The arm of a bench instrument ends in an open nose between two side walls. We need the piece that ties the walls there and carries a removable front panel. Datum: x from the unit's rear face, y from its centre plane, z from the bench.
- Walls: inner faces y = ±110.5. Their edge runs along z = 238 to x = 609, at 45° to x = 618, z = 247, up to z = 330, then back at 45° to x = 585, z = 363. Stay within it.
- The panel lies on the front and upper slope, with M3 screws at y = ±106, z = 262; y = 0, z = 252; and on the slope at y = ±106, x = 599.5, z = 348.5.
- A gantry end plate, 220 wide and 8 thick, comes down from above with its front at x = 593 and screw heads 5 mm further forward at y = ±85. It then moves 5 forward and stands at z = 240 with up to 30 N.
- With the panel off, a bearing at y = 50, z = 302 must be in reach.
- Welded in; 150 a year.

One folded strip can do all of it: 2 mm 5052-H32, laser-cut, bent three times along the walls' edge and welded between them.

Its lower leg, the chin, starts at x = 588. Its upper face lies at z = 240, which is the end plate's seat. The front is cut open from z = 262 upward between y = ±99. That leaves a cross strip, which ties the walls and takes the middle screw, and two ears 11.5 mm wide for the other four. An M3 clinch nut is 6.3 mm across, so it fits on an ear.

The opening has no top bar, so the gantry can come in from above. The passing screw heads reach y = 89, well inside ±99. The ears stop at x = 593.6, just ahead of the descending plate. The bearing shows through the same opening.

The middle nut's hole lies close to a bend and is drilled after bending, so that it stays round.

The model, in build123d:

```python
"""Nose frame. The chin, and two ears that carry the nose panel."""

import math
from build123d import *

SHEET = 2
HALF = 112.5
INNER = HALF - SHEET
ARM_UNDER = 238
TOP = 363
NOSE_X, NOSE_UPPER, NOSE_LOWER, CHIN_X = 618, 33, 9, 588
NOSE_WINDOW_Y, NOSE_WINDOW_Z, NOSE_EAR = 99, 262, 10
NOSE_SCREW_Y, NOSE_SCREW_Z, NOSE_MIDDLE_Z, NOSE_SCREW_DOWN = 106, 262, 252, 14.5
CLINCH_HOLE = {3: 4.2, 4: 5.4}
UP = (0, 0, 1)
FORE = (1, 0, 0)
RIGHT = (0, 1, 0)
SIDES = (-1, 1)
HANGING = (Align.CENTER, Align.CENTER, Align.MAX)
SLANT = math.sqrt(0.5)


def at(x, y, z, normal=UP, across=None):
    """A place whose z points along normal."""
    return Location(Plane((x, y, z), across or (RIGHT if abs(normal[0]) > 0.5 else FORE), normal))


def outline(plane, corners):
    """A closed outline through (u, v) or (u, v, radius) corners."""
    with BuildSketch() as sketch:
        with BuildLine():
            Polyline(*[c[:2] for c in corners], close=True)
        make_face()
        for u, v, radius in (c for c in corners if len(c) > 2):
            fillet(sketch.vertices().sort_by_distance((u, v, 0))[0], radius)
    return plane * sketch.sketch


def folded(plane, points, t):
    """The section of a bent sheet that lies t to the left of the line through points."""
    ways = [(Vector(b) - Vector(a)).normalized() for a, b in zip(points, points[1:])]
    near, far = [], []
    for point, a, b in zip(points, ways[:1] + ways, ways + ways[-1:]):
        mitre = Vector(-a.Y - b.Y, a.X + b.X) / (1 + a.dot(b))
        turn = a.cross(b).Z * t
        radii = [(), ()] if abs(turn) < 1e-6 else [(2 * abs(t),), (abs(t),)] if turn > 0 else [(abs(t),), (2 * abs(t),)]
        near.append((*point, *radii[0]))
        far.append((point[0] + t * mitre.X, point[1] + t * mitre.Y, *radii[1]))
    return outline(plane, near + far[::-1])


def holes(places, d, depth, mouth=0.0):
    """Holes in the part being built, with a chamfered mouth if one is given."""
    with Locations(*places):
        Cylinder(d / 2, depth, align=HANGING, mode=Mode.SUBTRACT)
        if mouth:
            Cone(d / 2, d / 2 + mouth, mouth, align=HANGING, mode=Mode.SUBTRACT)


def block(x, y, z, mode=Mode.ADD):
    """A box between the limits x, y and z in the part being built."""
    with Locations((sum(x) / 2, sum(y) / 2, sum(z) / 2)):
        Box(abs(x[1] - x[0]), abs(y[1] - y[0]), abs(z[1] - z[0]), mode=mode)


def nose_screws(out):
    """The nose panel's screw places, out from the nose frame's face."""
    x, z = NOSE_X - NOSE_UPPER + NOSE_SCREW_DOWN + out * SLANT, TOP - NOSE_SCREW_DOWN + out * SLANT
    return ([at(NOSE_X + out, s * NOSE_SCREW_Y, NOSE_SCREW_Z, FORE) for s in SIDES] + [at(NOSE_X + out, 0, NOSE_MIDDLE_Z, FORE)]
            + [at(x, s * NOSE_SCREW_Y, z, (SLANT, 0, SLANT)) for s in SIDES])


chin = [(CHIN_X, ARM_UNDER), (NOSE_X - NOSE_LOWER, ARM_UNDER), (NOSE_X, ARM_UNDER + NOSE_LOWER)]
with BuildPart() as part:
    extrude(folded(Plane.XZ, chin + [(NOSE_X, TOP - NOSE_UPPER), (NOSE_X - NOSE_UPPER + NOSE_EAR, TOP - NOSE_EAR)], SHEET), INNER, both=True)
    block((CHIN_X, NOSE_X), (-NOSE_WINDOW_Y, NOSE_WINDOW_Y), (NOSE_WINDOW_Z, TOP), Mode.SUBTRACT)
    holes(nose_screws(0), CLINCH_HOLE[3], SHEET)

result = part.part
```
